A tubular actuator lies along the top of a cart's arm and pulls a rope. Two of these pieces hold it, 90 mm apart, so four are made a year.

Take the middle of the arm's side face as the datum. The arm is 40 mm square, with an 8 mm slot for M6 nuts along each face.

- The tube is smooth, 35 mm across. Its axis runs 45 mm above the datum and 19 mm in from the side face, over the arm.
- A cable lies in the arm's top slot and must stay free.
- The actuator pulls with 750 N along its axis.
- The tube must be shifted lengthwise to set its end switches, then held without marks or drilling.
- Two air tubes run lengthwise above, in a clip held by one M4 screw.

Shifting the tube and then holding it without marks points to a slit clamp. The outline is laser-cut from 20 mm 6061-T6, with the tube's seat and the screw holes machined after.

The foot lies against the arm's side with one M6 screw, and the ring reaches over the top. Its underside stays 3 mm above the arm, clear of the cable. 

A 2 mm slit opens toward the outside, where an M5 screw closes it from above. At about 5 kN, friction of 0.15 on both halves holds at least 2 x 0.15 x 5000 = 1500 N, against 375 N for each clamp.

The pull acts 45 mm above the foot screws, which adds 750 x 45 / 90 = 375 N up or down on each foot. Together that is 530 N, within the grip of a tight M6. The top has an M4 thread for the tube clip.

The part in FreeCAD (millimetres):

```python
"""Actuator clamp. A slit clamp for the actuator's tube; its foot lies against the side (x = 0) of the arm, here called the boom, and its top (+y) carries a tube clip. z runs along the arm."""

import FreeCAD as App
import Part
from FreeCAD import Vector

CLEAR = {3: 3.4, 4: 4.5, 5: 5.5, 6: 6.6, 8: 9}
BOOM = 40
ACTUATOR_D = 35
ACTUATOR_AT = (1, 45)
CLAMP_T = 20
CLAMP_FOOT = 12
CLAMP_TOP = 27
CLAMP_CORNER = 3.5
X = Vector(1, 0, 0)
Y = Vector(0, 1, 0)


def rod(start, way, d, length):
    return Part.makeCylinder(d / 2, length, start, way)


def drilled(start, way, d, depth):
    """A blind hole with the drill's point."""
    point = Part.makeCone(d / 2, 0, 0.3 * d, start + way * depth, way)
    return rod(start, way, d, depth).fuse(point)


CLAMP_AT = Vector(ACTUATOR_AT[0] - BOOM / 2, ACTUATOR_AT[1], 0)
CLAMP_EAR, CLAMP_SLIT = Vector(27, 10, 0), 2  # seat of the screw across the slit, from the actuator's axis
CLAMP_HEAD = ((35, -20), (35, CLAMP_EAR.y), (20, CLAMP_EAR.y), (12, CLAMP_TOP), (-12, CLAMP_TOP), (-23, 14), (-23, -22), (-CLAMP_AT.x, -22))
CLAMP_OUTLINE = [(0, -12), (CLAMP_FOOT, -12), (CLAMP_FOOT, 14), *[(CLAMP_AT.x + x, CLAMP_AT.y + y) for x, y in CLAMP_HEAD]]

points = [Vector(x, y, -CLAMP_T / 2) for x, y in CLAMP_OUTLINE]
part = Part.Face(Part.makePolygon(points + points[:1])).extrude(Vector(0, 0, CLAMP_T))
corners = [e for e in part.Edges if abs(e.CenterOfMass.z) < 0.01]  # the upright edges
part = part.makeFillet(CLAMP_CORNER, corners)

bottom = CLAMP_AT - Vector(0, 0, CLAMP_T / 2)
part = part.cut(Part.makeCylinder(ACTUATOR_D / 2, CLAMP_T, bottom))
part = part.cut(Part.makeBox(40, CLAMP_SLIT, CLAMP_T, bottom - Y * (CLAMP_SLIT / 2)))

part = part.cut(rod(Vector(0, 0, 0), X, CLEAR[6], CLAMP_FOOT))
part = part.cut(rod(CLAMP_AT, Y, 4, CLAMP_TOP))
slit = CLAMP_AT + X * CLAMP_EAR.x
part = part.cut(rod(slit, Y, CLEAR[5], CLAMP_EAR.y))
part = part.cut(rod(slit, Y * -1, 5, 12))
part = part.cut(drilled(slit, Y * -1, 4.2, 14))

result = part
Part.show(result)
```
